Part wanted: the rotating member of a spring-applied holding brake. When the supply fails, springs press it between a steel armature and a fixed steel plate.

- Holding torque: 2 Nm at the shaft, dry, from 188 N of spring force.
- The plate sits 7.2 mm from the magnet's poles. The armature between is 3.9 thick and must be able to move 0.2.
- Three spacers, 5.5 mm thick, stand round it on a 56 mm circle. The plate's bore is 22.5.
- It slides on a hub with sixteen straight teeth, 18.2 across the roots and 21.2 across the tips, flanks 20 degrees, 1.93 thick at a radius of 9.85. It must float freely, with under 1 degree of play. The hub is pushed in from one side.
- 10,000 a year.

Thickness comes first: 7.2 less 3.9 less 0.2 leaves 3.1 mm. Any error goes straight into the brake's gap, so the disc is pressed hot from phenolic lining and then faced on both sides.

Torque wants a large radius. The spacers reach in to 50.5 mm, so the disc is 49.5 mm across. Only a ring from 40 mm outward rubs; the rest lies 0.3 mm lower. Its mean radius is 22.4 mm, and 2 Nm then needs a friction of 2 / (2 x 188 x 0.0224) = 0.24. Rubbing all the way in to the plate's bore would cut the mean radius to 18 mm and ask for 0.3. The pressure on the ring is 188 N / 668 mm², 0.28 MPa.

The whole disc is lining, teeth included, so there is no carrier to bond. The tooth spaces are 0.12 mm wider than the hub's teeth, which is 0.7 degree of play. Both sides of the teeth are bevelled, so the disc can go in either way round.

The part in CadQuery (millimetres):

```python
"""Friction disc."""

import math
import cadquery as cq

LEAD_IN = 0.5
FRICTION = (40, 49.5, 3.1)
FRICTION_RELIEF = 0.3
SPLINE = (16, 18.2, 21.2, 20)  # of hub and disc: teeth, root, tip, flank angle
SPLINE_PLAY = (0.12, 0.15)   # round the pitch circle, which is 0.7 degrees; over tips and roots


def lean(height, angle):
    return height * math.tan(math.radians(angle))


def spline_outline(play=0, room=0):
    """Straight-flanked teeth, one of them on the x axis; play widens them, and room lifts tips and roots."""
    teeth, root, tip, flank = SPLINE
    pitch_r = (root + tip) / 4
    half = (math.pi * pitch_r / teeth + play) / 2
    side = [(along, half - lean(along - pitch_r, flank)) for along in (root / 2 + room, tip / 2 + room)]
    tooth = [(u, -v) for u, v in side] + side[::-1]
    turns = [2 * math.pi * k / teeth for k in range(teeth)]
    return [(u * math.cos(a) - v * math.sin(a), u * math.sin(a) + v * math.cos(a)) for a in turns for u, v in tooth]


inner, outside, thick = FRICTION
rise, edge, root, tip = FRICTION_RELIEF, lean(thick, 1.5), SPLINE[1] / 2, SPLINE[2] / 2 + LEAD_IN

disc = (
    cq.Workplane("XZ")
    .polyline([
        (root, 2 * rise), (tip, rise), (inner / 2 - rise, rise), (inner / 2, 0), (outside / 2, 0),
        (outside / 2 - edge, thick), (inner / 2, thick), (inner / 2 - rise, thick - rise),
        (tip, thick - rise), (root, thick - 2 * rise),
    ])
    .close()
    .revolve(360, (0, 0, 0), (0, 1, 0))
)
spline = cq.Workplane("XY").polyline(spline_outline(*SPLINE_PLAY)).close().extrude(thick)

result = disc.cut(spline)
```
